- Ties a sliding brake disc to a motor shaft.
- Datum: the shaft's shoulder, on which this part stands.
- Shaft: 12 mm, with a round-ended key 4 x 4 x 8 standing 1.5 mm proud, its middle 5.5 mm up.
- Disc (bought): hexagon hole 22.1 mm across flats, 6.2 mm thick, lying from 2 to 8.2 mm up. It must float 0.3 mm along the part whenever the brake opens.
- Plates below and above the disc have 27 mm openings. A magnet with a 21 mm bore begins 13.3 mm up.
- Torque: 5 Nm, where the brake slips, in both directions.
- Dry, with lining dust. Must not work loose along the shaft.
- 4,000 a year.

The disc's hexagon is a stock bar size, so the hub is sawn from 22 mm hexagon bar and its driving faces need no machining. That leaves 0.1 mm of play for the disc to slide. The corners measure 25.4 mm and turn freely in the 27 mm openings.

Length is the free choice. 11 mm carries the disc with 2 mm or more to spare at each end, and leaves room for a 1 mm circlip on the shaft below the magnet at 13.3 mm.

The key is the most stressed spot. 5 Nm on a 6 mm radius is 833 N, on a straight flank 4 mm long and 1.5 mm high: 139 MPa. C45 bears that without hardening, while aluminium would soon hammer out under reversing stops. The keyway is broached right through and leaves at least 3.2 mm of wall.

The part in FreeCAD (millimetres):

```python
"""Brake hub."""

import math
import FreeCAD as App
import Part
from FreeCAD import Vector

LEAD_IN = 0.5
BRAKE_HUB_AF, BRAKE_HUB_L, BRAKE_KEY, BRAKE_KEY_TO, TAIL_D = 22, 11, (4, 8), 7.8, 12


def hexagon(across_flats):
    radius = across_flats / 2 / math.cos(math.radians(30))
    points = [Vector(radius * math.cos(math.radians(a)), radius * math.sin(math.radians(a)), 0) for a in range(0, 360, 60)]
    return Part.Face(Part.makePolygon(points + points[:1]))


def turned(profile):
    """Revolves a profile of (radius, height) about the z axis; it closes on the axis."""
    points = [(0, profile[0][1])] + profile + [(0, profile[-1][1])]
    points = [Vector(r, 0, z) for r, z in points]
    face = Part.Face(Part.makePolygon(points + points[:1]))
    return face.revolve(Vector(0, 0, 0), Vector(0, 0, 1), 360)


def make_brake_hub():
    hub = hexagon(BRAKE_HUB_AF).extrude(Vector(0, 0, BRAKE_HUB_L))
    bore = turned([
        (TAIL_D / 2 + LEAD_IN, 0),
        (TAIL_D / 2, LEAD_IN),
        (TAIL_D / 2, BRAKE_HUB_L - LEAD_IN),
        (TAIL_D / 2 + LEAD_IN, BRAKE_HUB_L),
    ])
    key = Part.makeBox(BRAKE_KEY_TO, BRAKE_KEY[0], BRAKE_HUB_L, Vector(0, -BRAKE_KEY[0] / 2, 0))
    return hub.cut(bore).cut(key).removeSplitter()


result = make_brake_hub()
Part.show(result)
```
